A motor winds up the springs of a transfer switch through this wheel, and then the springs throw the spindle on by themselves. The wheel must drive the spindle either way yet never hold back the throw, which covers up to 52°.

It runs free on the spindle, on a bush of 22 mm outside diameter pressed into it. The spindle carries a 10 mm pin, 46 mm from the axis, which reaches 10.8 mm into the wheel from the front. Two pinions of module 2, 12 mm wide, mesh with it: the motor's with 26 teeth at 104 mm between axes, and a hand-driven one with 18 teeth at 96 mm, 68° further round. The spindle turns through 190°; the motor turns the wheel at 43° a second. To the left, the cover's wall is 84 mm from the axis.

A stalled motor puts 78 N m on the wheel. It runs greased; 600 a year are wanted.

The wheel needs play, but a fixed amount of it. An arc-shaped slot gives the pin 60° of free travel: its ends push the spindle in either direction, and after the dead centre the pin runs ahead. The longest throw is 52°, so the pin stops 8° short of the slot's far end.

The two distances between axes give 78 teeth of module 2, 160 mm over the tips, which leaves 4 mm to the cover. With the slot's play, the two pinions can use 190 + 60 + 68 = 318° of the rim, so it is toothed all round.

At a stall a tooth takes 78 N m / 78 mm = 1 kN, and the pin 78 / 0.046 = 1.7 kN. On 10 x 10.8 mm of slot end that is 16 MPa. Unhardened C45, 12 mm thick like the pinions, is enough for both.

The disc is cut from plate. Bore and slot are finished on the mill, and the teeth are hobbed on the bore.

The part in CadQuery (millimetres):

```python
"""Gear wheel. Runs free on the spindle; the ends of its slot drive the spindle's pin."""

import math
import cadquery as cq

SLOT_PLAY = 0.15
BUSH_OD = 22
CRANK_R = 46
CRANK_PIN_D = 10
GEAR_MODULE = 2
WHEEL_TEETH = 78
GEAR_W = 12
BACKLASH = 0.15
FREE_ANGLE = 60  # the spindle may snap ahead of the wheel by this, which is more than either throw has left after the dead centre


def polar(r, degrees):
    return (r * math.cos(math.radians(degrees)), r * math.sin(math.radians(degrees)))


def gear_outline(teeth):
    """Involute teeth of 20 degrees, one of them on +x."""
    pitch = GEAR_MODULE * teeth / 2
    base, root, tip = pitch * math.cos(math.radians(20)), pitch - 1.25 * GEAR_MODULE, pitch + GEAR_MODULE

    def involute(r):
        angle = math.acos(base / r)
        return math.tan(angle) - angle

    def flank(r, tooth, side):
        half = (math.pi * GEAR_MODULE / 2 - BACKLASH) / (2 * pitch) + involute(pitch) - involute(r)
        return polar(r, 360 * tooth / teeth + side * math.degrees(half))

    outline = cq.Workplane("XY").moveTo(*flank(root, 0, -1))
    for k in range(teeth):
        outline = (
            outline.threePointArc(flank(pitch, k, -1), flank(tip, k, -1))
            .lineTo(*flank(tip, k, 1))
            .threePointArc(flank(pitch, k, 1), flank(root, k, 1))
            .lineTo(*flank(root, k + 1, -1))
        )
    return outline.close()


slot_inner = CRANK_R - CRANK_PIN_D / 2 - SLOT_PLAY
slot_outer = CRANK_R + CRANK_PIN_D / 2 + SLOT_PLAY
slot = (
    cq.Workplane("XY")
    .moveTo(*polar(slot_inner, 0))
    .threePointArc(polar(slot_inner, -FREE_ANGLE / 2), polar(slot_inner, -FREE_ANGLE))
    .tangentArcPoint(polar(slot_outer, -FREE_ANGLE), relative=False)
    .threePointArc(polar(slot_outer, -FREE_ANGLE / 2), polar(slot_outer, 0))
    .tangentArcPoint(polar(slot_inner, 0), relative=False)
    .close()
    .extrude(GEAR_W)
)

wheel = (
    gear_outline(WHEEL_TEETH)
    .extrude(GEAR_W)
    .faces(">Z")
    .workplane(origin=(0, 0, 0))
    .hole(BUSH_OD)  # bored H7
    .cut(slot)
)

result = wheel
```
